A folding two-blade propeller needs a base that joins it to the motor bell. From the rotor axis and the bell's flat top (z = 0), the bell has M3 threads at (±11, ±10) and a centring head 15.98 mm across and 3 mm high; the blades pivot on 6 mm pins at y = ±37, with roots 19 mm across and 8 mm thick centred at z = 12.6. Each root runs between two 1.6 mm washers with 0.7 mm above for a wave washer, and a bridge over both roots holds the pins' upper ends and is bolted down with M5 screws at y = ±22. Each blade pulls outward with 2.2 kN, shared about equally with the bridge, while 147 N of thrust and 5.5 N·m pass to the bell; 12,000 are needed yearly for wet, corrosive work.

At 12,000 a year a die casting gives plate, pads and posts in one shot. A380 is the usual alloy for it, but its 3 to 4% copper lets it pit where it stands bare in the wet. Paint protects only the cast skin: the faced seat, pads and posts, the reamed holes and the threads must stay free of it for their fits. After machining, the whole casting therefore needs a trivalent chromium conversion coat, which slows the attack and, at under 0.001 mm, leaves the fits as they are; then it is painted with those places masked.

The base is a 5 mm plate about 100 mm long. Its 16.03 mm bore fits over the centring head with 0.05 mm of play. Pads rise to z = 7, just under the lower washers. Posts rise to z = 18.9, which is the pad height plus 8 mm of root, 3.2 mm of washers and the 0.7 mm gap. The bridge therefore clamps on metal and never on the blades.

Seat, pads and posts are cast 0.4 mm proud and then faced, so that both blades track at one height. The posts are 10.5 mm across at the foot, which clears the blade roots by about 0.3 mm and leaves metal round the M5 threads. A rib braces each post toward the centre. The pin holes are reamed to 5.98 mm for a press fit.

The model, in build123d:

```python
"""Hub."""

import functools
import math
from build123d import *

SHAFT_HEAD = 16
HUB_T, HUB_SCREW, HUB_HALF, HUB_END, HUB_STOCK, BLADE_Y, BOLT_Y, PIN_D = 5, (11, 10), 12, 50, 0.4, 37, 22, 6
ROOT_D = 19
ROOT_T = 8
WASHER_T = 1.6
PAD_H = 2
WAVE_GAP = 0.7
POST_H = HUB_T + PAD_H + ROOT_T + 2 * WASHER_T + WAVE_GAP
PITCH = {3: 0.5, 4: 0.7, 5: 0.8, 6: 1}
DOWN = (0, 0, -1)
STAND = (Align.CENTER, Align.CENTER, Align.MIN)


def tan(degrees):
    return math.tan(math.radians(degrees))


def four(x, y):
    return [(x, y), (-x, y), (-x, -y), (x, -y)]


def both_sides(points):
    return [*points, *((x, -y) for x, y in reversed(points))]


def all_round(quarter):
    return both_sides([*quarter, *((-x, y) for x, y in reversed(quarter))])


def inset(points, by):
    """A counter-clockwise polygon with every side moved inward."""
    out = []
    for a, b, c in zip([points[-1], *points], points, [*points[1:], points[0]]):
        u, v = (Vector(b) - Vector(a)).normalized(), (Vector(c) - Vector(b)).normalized()
        out.append((b[0] - by * (u.Y + v.Y) / (1 + u.dot(v)), b[1] + by * (u.X + v.X) / (1 + u.dot(v))))
    return out


def outline(points, radius=0, plane=Plane.XY):
    clockwise = sum(a[0] * b[1] - a[1] * b[0] for a, b in zip(points, [*points[1:], points[0]])) < 0
    with BuildSketch(plane) as shape:
        Polygon(*(points[::-1] if clockwise else points), align=None)
        if radius:
            fillet(shape.vertices(), radius)
    return shape.sketch


def tiers(points, rows, radius=0, plane=Plane.XY):
    """A polygon raised through rows of (height, inset)."""
    with BuildPart() as solid:
        loft([outline(inset(points, by), radius, plane.offset(z)) for z, by in rows], ruled=True)
    return solid.part


def turned(profile, axis=Axis.Z):
    """A profile of (radius, station) revolved about Z, or about X."""
    with BuildPart() as solid:
        revolve(outline(profile if axis == Axis.Z else [(s, r) for r, s in profile], plane=Plane.XZ), axis)
    return solid.part


def peg(d, z0, z1, draft=0):
    """A round boss or core pin, d across at z0 and slimmer toward z1."""
    return turned([(0, z0), (d / 2, z0), (d / 2 - abs(z1 - z0) * tan(draft), z1), (0, z1)])


def hole(at, along, d, depth, **more):
    """A drilled hole; with tap, d is the thread's size."""
    return dict(at=tuple(at), along=tuple(along), d=d, depth=depth, **more)


def drill(holes):
    for h in holes:
        with Locations(Plane(Vector(h["at"]) - Vector(h["along"]) * 0.5, z_dir=h["along"])):
            Cylinder(h.get("ream", h["d"]) / 2, h.get("tap_depth", h["depth"]) + 0.5, align=STAND, mode=Mode.SUBTRACT)
            if "tap_depth" in h:
                Cylinder((h["d"] - PITCH[h["d"]]) / 2, h["depth"] + 0.5, align=STAND, mode=Mode.SUBTRACT)
            if "countersink" in h:
                Cone(h["countersink"] / 2 + 0.5, 0, h["countersink"] / 2 + 0.5, align=STAND, mode=Mode.SUBTRACT)


HUB_HOLES = [
    *(hole((*p, HUB_T), DOWN, 3.4, HUB_T + 1) for p in four(*HUB_SCREW)), hole((0, 0, HUB_T), DOWN, SHAFT_HEAD - 0.25, HUB_T + 1, ream=SHAFT_HEAD + 0.03),
    *(hole((0, s * BOLT_Y, POST_H), DOWN, 5, POST_H + 1, tap=True, tap_depth=12) for s in (-1, 1)),
]
PIN_HOLES = [hole((0, s * BLADE_Y, HUB_T + PAD_H), DOWN, PIN_D - 0.2, HUB_T + PAD_H + 1, ream=PIN_D - 0.02) for s in (-1, 1)]


@functools.cache
def hub_blank():
    x, y = HUB_SCREW
    with BuildPart() as hub:
        add(tiers(all_round([(x + 5, y + 4), (HUB_HALF - 2, y + 10), (HUB_HALF, BLADE_Y + 6), (5, HUB_END)]), [(-HUB_STOCK, 0), (HUB_T, 0.3)], 4))
        for side in (-1, 1):
            with Locations((0, side * BLADE_Y)):
                add(peg(ROOT_D - 3, HUB_T, HUB_T + PAD_H + HUB_STOCK, 5))
            with Locations((0, side * (BOLT_Y - 7))):
                add(tiers(four(2, 5.5), [(HUB_T - 1, 0), (POST_H - 7, 0.4)], 1))
            with Locations((0, side * BOLT_Y)):
                add(peg(10.5, HUB_T, POST_H + HUB_STOCK, 1.1))
                add(peg(3.9, POST_H + HUB_STOCK, -HUB_STOCK, 1), mode=Mode.SUBTRACT)
    return hub.part


# Seat, pads and posts are faced, so that the blades track and each wave washer has its gap
with BuildPart() as hub:
    add(hub_blank())
    split(bisect_by=Plane.XY, keep=Keep.TOP)
    split(bisect_by=Plane.XY.offset(POST_H), keep=Keep.BOTTOM)
    with Locations((0, BLADE_Y), (0, -BLADE_Y)):
        add(peg(ROOT_D - 2, HUB_T + PAD_H, POST_H), mode=Mode.SUBTRACT)
    drill(HUB_HOLES + PIN_HOLES)

result = hub.part
```
